The moving electrode of a vacuum capacitor is positioned by a screw and nut. The stem links nut and electrode and keeps the electrode central. Distances run toward the nut from the end face of the electrode's seat ring.

- Seat ring: 10 mm bore, brazed without flux at 780 °C. A dimple closes the bore 5.4 mm deep.
- Guide: greased bronze, 15 mm bore, with 0.04 mm play.
- Nut: 9.6 mm across from 22.3 mm, 12.96 mm from 30.8 mm, with a tongue at 35.8 mm. Two opposed 3.8 mm screw heads stand out at 32.7 mm and carry the stem, which needs 2° of free turn each way.
- The 6.35 mm lead screw reaches to 10.9 mm.
- For nut changes, two M3 set screws at 90° to the heads must hold it at 28.9 mm.
- Load: up to 68 N, always toward the electrode, for 500,000 strokes of 11.43 mm.
- Quantity: 1,500 a year.

The stem must slide in bronze after a 780 °C furnace heat. Stainless 304 resists rust and still yields above 200 MPa when annealed. It is turned to 14.96 mm, and its brazed faces are nickel-plated so that the filler wets them without flux.

A 9.96 mm nose, 5 mm long, enters the seat ring. The 6 mm hole through it keeps the pocket at the dimple open during brazing.

A 12 mm bore clears the lead screw and widens to 13 mm for the nut. The stem ends 0.2 mm short of the tongue and hangs on the screw heads.

Two 4.4 mm holes take those heads. Their 0.6 mm of play lets the stem turn more than 2° each way. The 1 mm strip between each hole and the open end carries 34 N: as a built-in beam, 34 × 4.4 / 8 = 19 N mm on 0.14 mm³, or about 130 MPa.

Two 3.6 mm holes at 90° admit the M3 set screws.

CAD program (OpenSCAD, mm):

```openscad
// Stem. Its z runs from the open end toward the electrode; a distance in the brief is 35.6 mm minus z.

$fn = 96;

CROWN_AT = 46.6;
NUT_AT = 0;
PLAY = 0.04;
EDGE = 0.3;
SHEET = 0.8;
SIDE_AT = -2.5;
SEAT_H = 8;
PILOT_D = 10;
STEM_D = 15;
STEM_BORE = 12;
STEM_FLOOR = 2;
NOSE_H = 5;
NOSE_BORE = 6;
SERVICE_D = 3.6;
TURNS = 9;
PITCH = 25.4 / 20;
END_FLOAT = 0.2;
NUT_H = 15.5;
TONGUE_H = 2;
PLUG_D = 13;
SCREW_N = 2;
SCREW_AT = 5.1;
EYE_D = 4.4;
M2 = [2, 3, 3.8, 2, 0.2];
STROKE = PITCH * TURNS;
ROOF_AT = CROWN_AT - SHEET;
STEM_AT = NUT_AT + TONGUE_H + END_FLOAT;
STEM_H = ROOF_AT - SEAT_H - STEM_AT;
EYE_AT = NUT_AT + SCREW_AT + (EYE_D - M2[2]) / 2 - STEM_AT;
SERVICE_AT = SIDE_AT + STROKE - STEM_AT;
eps = 0.01;

module barrel(d, z0, z1) {
    translate([0, 0, z0])
        cylinder(d = d, h = z1 - z0);
}

// Places round a diameter, each with its z pointing outward.
module radial(d, z, start = 0, count = SCREW_N) {
    for (k = [0 : count - 1])
        rotate([0, 0, start + 360 * k / count])
            translate([d / 2, 0, z])
                rotate([0, 90, 0])
                    children();
}

// The stem and its nose, with chamfered rims.
module body() {
    r = (STEM_D - PLAY) / 2;
    nose_r = (PILOT_D - PLAY) / 2;
    top = STEM_H + NOSE_H;
    rotate_extrude()
        polygon([
            [0, 0],
            [r - EDGE, 0],
            [r, EDGE],
            [r, STEM_H - EDGE],
            [r - EDGE, STEM_H],
            [nose_r, STEM_H],
            [nose_r, top - EDGE],
            [nose_r - EDGE, top],
            [0, top]
        ]);
}

difference() {
    body();
    barrel(NOSE_BORE, -eps, STEM_H + NOSE_H + eps);
    barrel(STEM_BORE, -eps, STEM_H - STEM_FLOOR);
    barrel(PLUG_D, -eps, NUT_H);
    // it hangs by these on the head screws' heads, free to turn further than the tongue can
    radial(STEM_D, EYE_AT)
        cylinder(d = EYE_D, h = STEM_D / 2, center = true);
    // Two M3 x 8 set screws in these hold the stem while the nut is changed
    radial(STEM_D, SERVICE_AT, 90)
        cylinder(d = SERVICE_D, h = STEM_D / 2, center = true);
}
```
